Each end of a ball-guided carriage has a rubber wiper that needs protection from chips and something to hold it in. Yearly need is 4,000, one design for both ends. Datum: y from the rail's middle, z from the machine's face.

- Rail: head 15 wide, top at z 17, grooves for 3 mm balls at y ±7.8, z 13.5.
- End cover behind: 31.5 wide, z 10 to 21.3, top corners bevelled 1.8. The wiper stands 0.15 out of it. M2 screws at y ±8, z 19.5, heads 0.9 high.
- Stop: an M4 stud hits a 4.7 mm steel disc in the cover at z 18, 12 mm to one side. Seen from outside, that is the right at one end and the left at the other. The disc must not fall out. The stud can shift 0.3 mm along an arc about y 0, z 8.5.
- At full overtravel the screw heads touch the end plate, which has a pocket 15 x 1.5, 0.7 deep, at z 17.55.

A thin plate under the existing cover screws does all three jobs: it clamps the wiper, scrapes and keeps the disc in. At 4,000 a year a progressive die pierces, bends and blanks it from 0.4 mm 304 stainless.

The opening follows the rail with a 0.35 mm gap, and tongues reach into the ball grooves. Above the rail a lip 12.4 mm wide is bent outward, 0.35 mm over the top, and pushes chips away from the wiper. At overtravel it enters the end plate's pocket by 0.4 mm and leaves 0.3 mm.

The windows are 4.4 mm wide, so the 4.7 mm disc can't pass. They are 5 mm long along the stud's arc, which gives it 0.5 mm at each side for a shift of 0.3 mm. There is one on each side, so the same plate fits both ends. The outline stays 0.15 mm inside the cover's.

CAD program (FreeCAD, mm):

```python
"""Scraper plate. x runs across the rail from its middle, y is the height above the machine's face; z = 0 lies on the end cover and z points outward."""

import math
import FreeCAD as App
import Part
from FreeCAD import Vector

WIDTH = 31.5  # rail foot, table, covers and end plates
EDGE = 0.3  # radius of the lower outer corners
BALL_Z = 13.5
RAIL_H = 17
HEAD_W = 15
BORE_Z = 8.5
TABLE_BOTTOM = 10
COVER_SCREW_Y = 8
COVER_SCREW_Z = 19.5
COVER_TOP = 21.3
COVER_BEVEL = 1.8
SCREW_HOLE_D = 2.2
SCRAPER_T, SCRAPER_INSET, SCRAPER_GAP, SCRAPER_TONGUE_R = 0.4, 0.15, 0.35, 1.1
WINDOW_W, WINDOW_L = 4.4, 5  # its width keeps the steel disc in; its length clears the stud wherever that shifts along its arc
LIP_W, LIP_L, LIP_BEND, LIP_RELIEF = 12.4, 1.7, 0.4, 0.6
LIP_Z = RAIL_H + SCRAPER_GAP
LIP_ROOT = LIP_Z + LIP_BEND + SCRAPER_T
ADJUSTER_Y = 12
ADJUSTER_Z = 18
WINDOW_ANGLE = 90 + math.degrees(math.atan2(ADJUSTER_Z - BORE_Z, ADJUSTER_Y))  # each window lies along the stud's arc, whose centre is at x = 0, y = BORE_Z
SIDES = (-1, 1)


def outline(points):
    """A face through (x, y) or (x, y, corner radius)."""
    corners = [Vector(p[0], p[1], 0) for p in points]
    bends = []
    for i, p in enumerate(points):
        corner = corners[i]
        if len(p) == 3:
            radius = p[2]
            u = (corners[i - 1] - corner).normalize()
            v = (corners[(i + 1) % len(corners)] - corner).normalize()
            half = u.getAngle(v) / 2
            setback = radius / math.tan(half)
            middle = corner + (u + v).normalize() * (radius / math.sin(half) - radius)
            bends.append((corner + u * setback, middle, corner + v * setback))
        else:
            bends.append((corner,))
    edges = []
    for i, bend in enumerate(bends):
        edges.append(Part.LineSegment(bends[i - 1][-1], bend[0]).toShape())
        if len(bend) == 3:
            edges.append(Part.Arc(*bend).toShape())
    return Part.Face(Part.Wire(edges))


def symmetric(half):
    """The points of a right half, followed by those of its mirror image."""
    return [*half, *[(-p[0], *p[1:]) for p in reversed(half)]]


def cover_corners(inset=0):
    """Right half of the outer outline of cover and scraper plate, from the bottom up."""
    w, top = WIDTH / 2 - inset, COVER_TOP - inset
    return [(w, TABLE_BOTTOM + inset, EDGE), (w, top - COVER_BEVEL), (w - COVER_BEVEL, top)]


def tongue_corners(w, reach, r):
    """Right tongue, which reaches from the edge at w into the rail's groove, from the top down."""
    return [(w, BALL_Z + r), (w - reach, BALL_Z + r, r - 0.1), (w - reach, BALL_Z - r, r - 0.1), (w, BALL_Z - r)]


def scraper_opening():
    """Right half of the scraper plate's opening for the rail, from the lip's root down."""
    w, relief = HEAD_W / 2 + SCRAPER_GAP, LIP_W / 2 + LIP_RELIEF
    return [(LIP_W / 2, LIP_ROOT), (relief, LIP_ROOT, 0.25), (relief, LIP_Z, 0.25), (w, LIP_Z, 0.5),
            *tongue_corners(w, SCRAPER_TONGUE_R, SCRAPER_TONGUE_R), (w, TABLE_BOTTOM + SCRAPER_INSET)]


def slot(centre, length, width, angle):
    """A face with round ends, its length turned by angle from the x axis."""
    a = math.radians(angle)
    along = Vector(math.cos(a), math.sin(a), 0)
    side = Vector(-math.sin(a), math.cos(a), 0) * (width / 2)
    end = along * ((length - width) / 2)
    tip = along * (length / 2)
    return Part.Face(Part.Wire([
        Part.LineSegment(centre - end - side, centre + end - side).toShape(),
        Part.Arc(centre + end - side, centre + tip, centre + end + side).toShape(),
        Part.LineSegment(centre + end + side, centre - end + side).toShape(),
        Part.Arc(centre - end + side, centre - tip, centre - end - side).toShape(),
    ]))


plate = outline(symmetric([*scraper_opening(), *cover_corners(SCRAPER_INSET)])).extrude(Vector(0, 0, SCRAPER_T))
holes = []
for s in SIDES:
    holes.append(Part.makeCylinder(SCREW_HOLE_D / 2, SCRAPER_T + 2, Vector(s * COVER_SCREW_Y, COVER_SCREW_Z, -1)))
    window = slot(Vector(s * ADJUSTER_Y, ADJUSTER_Z, -1), WINDOW_L, WINDOW_W, s * WINDOW_ANGLE)
    holes.append(window.extrude(Vector(0, 0, SCRAPER_T + 2)))
plate = plate.cut(holes)

# The lip runs just above the rail's top and pushes chips away from the wiper
x = -LIP_W / 2
outer = LIP_BEND + SCRAPER_T
centre = Vector(x, LIP_ROOT, outer)
diagonal = Vector(0, -1, -1).normalize()
root_bottom = Vector(x, LIP_ROOT, 0)
root_top = Vector(x, LIP_ROOT, SCRAPER_T)
bend_outer = Vector(x, LIP_Z, outer)
bend_inner = Vector(x, LIP_Z + SCRAPER_T, outer)
tip_outer = Vector(x, LIP_Z, LIP_L)
tip_inner = Vector(x, LIP_Z + SCRAPER_T, LIP_L)
profile = Part.Wire([
    Part.Arc(root_bottom, centre + diagonal * outer, bend_outer).toShape(),
    Part.LineSegment(bend_outer, tip_outer).toShape(),
    Part.LineSegment(tip_outer, tip_inner).toShape(),
    Part.LineSegment(tip_inner, bend_inner).toShape(),
    Part.Arc(bend_inner, centre + diagonal * LIP_BEND, root_top).toShape(),
    Part.LineSegment(root_top, root_bottom).toShape(),
])
lip = Part.Face(profile).extrude(Vector(LIP_W, 0, 0))

result = plate.fuse(lip).removeSplitter()
Part.show(result)
```
